A hobby servo selects forward or reverse in a combat robot by pressing one of two roller switches. Design the piece it turns.

- The servo swings 45° each way from neutral.
- Its horn has a round hub, 8.6 mm across and 5.3 mm high, and one arm 4.4 mm wide that reaches 10 mm from the axis. An M3 screw on the axis holds the stack. The horn must drive the piece without slip.
- Two rollers, 4.8 mm in diameter, stand on opposite sides, 90° from the arm at neutral, with their centres 11.4 mm from the axis. They run 1.5 to 4.7 mm above the piece's underside.
- A switch trips after 1.7 ± 0.6 mm of roller travel and bottoms at 3.0 mm.
- At neutral neither switch is pressed, and never both.

Two are needed a year.

The switch sets the lift: it must exceed 2.3 mm to trip the slowest one and stay below 3.0 mm so as not to crush it. The cam lifts 2.7 mm.

Its base radius is 9 mm, which just meets the free rollers (11.4 - 2.4 mm). One wide lobe, 11.7 mm in radius, spans 48° to each side of the arm. At a 45° swing one roller is on the lobe and the other on the base circle, so both can't be pressed. The straight flanks meet the base circle 88° from the arm, so at neutral both rollers are free. The lobe's corners are rounded to 2 mm.

A pocket in the horn's outline, with 0.1 mm play, keys the cam. It is 5.3 mm deep in 8 mm, which leaves a 2.7 mm floor under the screw. The arm points into the lobe, where 1.6 mm of wall remains, but no roller reaches that spot.

Acetal slides well without grease. Pocket and track are milled in one set-up, so they stay in line.

CAD program (build123d, mm):

```python
"""Cam. One wide lobe toward -X: turned either way it presses one roller, and at neutral neither."""

import math
from build123d import *

HORN_D = 8.6
HORN_H = 5.3
HORN_REACH = 10
HORN_W = 4.4
HORN_PLAY = 0.1
CAM_BASE = 9
CAM_LIFT = 2.7
CAM_DWELL = 48
CAM_NOSE = 2
CAM_T = 8
CLEAR = {3: 3.4, 4: 4.5, 5: 5.5, 6: 6.6}


def horn_outline(play=0):
    with BuildSketch() as outline:
        Circle(HORN_D / 2 + play)
        with Locations((-HORN_REACH / 2, 0)):
            SlotOverall(HORN_REACH + 2 * play, HORN_W + 2 * play)
    return outline.sketch


lobe = CAM_BASE + CAM_LIFT
foot = CAM_DWELL + math.degrees(math.acos(CAM_BASE / lobe))
with BuildPart() as cam:
    with BuildSketch() as outline:
        with BuildLine():
            top = CenterArc((0, 0), lobe, 180 - CAM_DWELL, 2 * CAM_DWELL)
            base = CenterArc((0, 0), CAM_BASE, foot - 180, 360 - 2 * foot)
            Line(top @ 1, base @ 0)
            Line(base @ 1, top @ 0)
        make_face()
        fillet(outline.vertices().group_by(Axis.X)[0], CAM_NOSE)
    extrude(amount=CAM_T)
    extrude(horn_outline(HORN_PLAY), amount=HORN_H, mode=Mode.SUBTRACT)
    Hole(CLEAR[3] / 2)

result = cam.part
```
